A servo motor's power connector has to stand above its housing, with room below for six soldered leads to bend. The connector has a 38.1 mm square flange on a gasket, four M3 screws at 29.4 mm pitch, and a back 28.6 mm across. The housing offers a flat band 48 mm wide, whose end lies 25.5 mm from the connector's axis. On that axis is a 12 mm hole for the leads. Around it are four M4 threads at radius 11.5, at 0°, 90°, 180° and 270°, and one more at (8.8, 8.8) mm for the earth lug. Up to 40 mm of height is free below the connector. Coolant mist must stay out, and earth must reach bare metal. 3,000 pieces a year.

A hollow box with a floor is a natural die casting: A380, drawn upward with 1.5° of draft inside, then faced at both ends. It is 26 mm high and tapers from a 42 × 40 mm base to the connector's 38.1 mm square. The room inside is 32 mm square at the top, with columns left in its corners for the M3 threads.

All M4 screws go down through the 4 mm floor from inside. They lie within an O-ring of 32 × 2 mm in the underside, so mist can't follow their threads. The groove is 1.5 mm deep and squeezes the cord by 0.5 mm.

The earth screw gets a pad of its own, 1 mm above the floor, faced and left unpainted. The lug therefore sits on clean metal, and its screw runs straight into the housing.

The part in build123d (millimetres):

```python
"""Pedestal."""

from functools import cache
from math import cos, radians, sin, tan
from build123d import *

FRAME = 130
STOCK = 0.6
DRAFT = 1.5
SHELL_FLANGE = 38.1
SHELL_CORNER = 4.5
SHELL_HOLES = 29.4
PEDESTAL_BASE, PEDESTAL_H = (42, 40), 26
PEDESTAL_ROOM, PEDESTAL_FLOOR, PEDESTAL_SCREW_R, EARTH_AT, LEAD_HOLE = 32, 4, 11.5, (8.8, 8.8), 12
EARTH_PAD_D, EARTH_PAD = 7.6, 1  # faced and left bare
BASE_GROOVE_D, BASE_GROOVE_W, BASE_GROOVE = 32, 2.7, 1.5  # for an O-ring 32 x 2


def polar(radius, angle):
    return radius * cos(radians(angle)), radius * sin(radians(angle))


def circle_of(radius, count, start=0):
    return [polar(radius, start + 360 * k / count) for k in range(count)]


def rise(height, angle):
    """How far a drafted wall leans over its height."""
    return height * tan(radians(angle))


PEDESTAL_HOLES = circle_of(PEDESTAL_SCREW_R, 4) + [EARTH_AT]
SHELL_CORNERS = [(i * SHELL_HOLES / 2, j * SHELL_HOLES / 2) for i, j in ((1, 1), (1, -1), (-1, -1), (-1, 1))]  # the connector's M3 screws
BASE = (Align.CENTER, Align.CENTER, Align.MIN)


def section(points):
    """Half of a turned section, from (radius, z) points, to be revolved about z."""
    with BuildSketch(Plane.XZ) as sketch:
        with BuildLine():
            Polyline(*points, close=True)
        make_face()
    return sketch.sketch


def ring(bore, outside, start, end):
    return section([(bore / 2, start), (outside / 2, start), (outside / 2, end), (bore / 2, end)])


def tapped(size, drill, thread_depth, drill_depth):
    """A blind tapped hole below z = 0, with the drill's point."""
    with BuildPart() as hole:
        revolve(section([(0, 0), (size / 2, 0), (size / 2, -thread_depth), (drill / 2, -thread_depth), (drill / 2, -drill_depth),
                         (0, -drill_depth - rise(drill / 2, 20))]), Axis.Z)
    return hole.part


SHELL_THREAD = (3, 2.5, 6.5, 8.5)  # M3: size, drill, depth of thread and of hole


@cache
def pedestal_casting():
    top = PEDESTAL_H + STOCK
    with BuildPart() as casting:
        with BuildSketch(Plane.XY.offset(-STOCK)):
            RectangleRounded(*PEDESTAL_BASE, SHELL_CORNER)
        with BuildSketch(Plane.XY.offset(top)):
            RectangleRounded(SHELL_FLANGE, SHELL_FLANGE, SHELL_CORNER)
        loft(ruled=True)
        with BuildSketch(Plane.XY.offset(top)) as room:
            Rectangle(PEDESTAL_ROOM, PEDESTAL_ROOM)
            with Locations(SHELL_CORNERS):
                Circle(3.2, mode=Mode.SUBTRACT)
            fillet(room.vertices(), 1.5)
        extrude(amount=PEDESTAL_FLOOR - top, taper=DRAFT, mode=Mode.SUBTRACT)
        fillet(casting.edges(Select.LAST).group_by(Axis.Z)[0], 0.5)
        with Locations((*EARTH_AT, PEDESTAL_FLOOR)):
            Cone(EARTH_PAD_D / 2 + 0.1, EARTH_PAD_D / 2, EARTH_PAD + STOCK, align=BASE)
        with Locations((0, 0, -STOCK)):
            Cone(LEAD_HOLE / 2 - STOCK, LEAD_HOLE / 2 - STOCK + 0.3, PEDESTAL_FLOOR + STOCK, align=BASE, mode=Mode.SUBTRACT)
    return casting.part


with BuildPart() as pedestal:
    add(pedestal_casting())
    Box(FRAME, FRAME, PEDESTAL_H, align=BASE, mode=Mode.INTERSECT)
    revolve(ring(BASE_GROOVE_D, BASE_GROOVE_D + 2 * BASE_GROOVE_W, 0, BASE_GROOVE), Axis.Z, mode=Mode.SUBTRACT)
    with Locations((*EARTH_AT, PEDESTAL_FLOOR + EARTH_PAD)):
        Cylinder(EARTH_PAD_D / 2 + 0.2, 2 * STOCK, align=BASE, mode=Mode.SUBTRACT)
    Hole(LEAD_HOLE / 2)
    with Locations(PEDESTAL_HOLES):
        Hole(4.5 / 2)
    hole = tapped(*SHELL_THREAD)
    with Locations([(x, y, PEDESTAL_H) for x, y in SHELL_CORNERS]):
        add(hole, mode=Mode.SUBTRACT)

result = pedestal.part
```
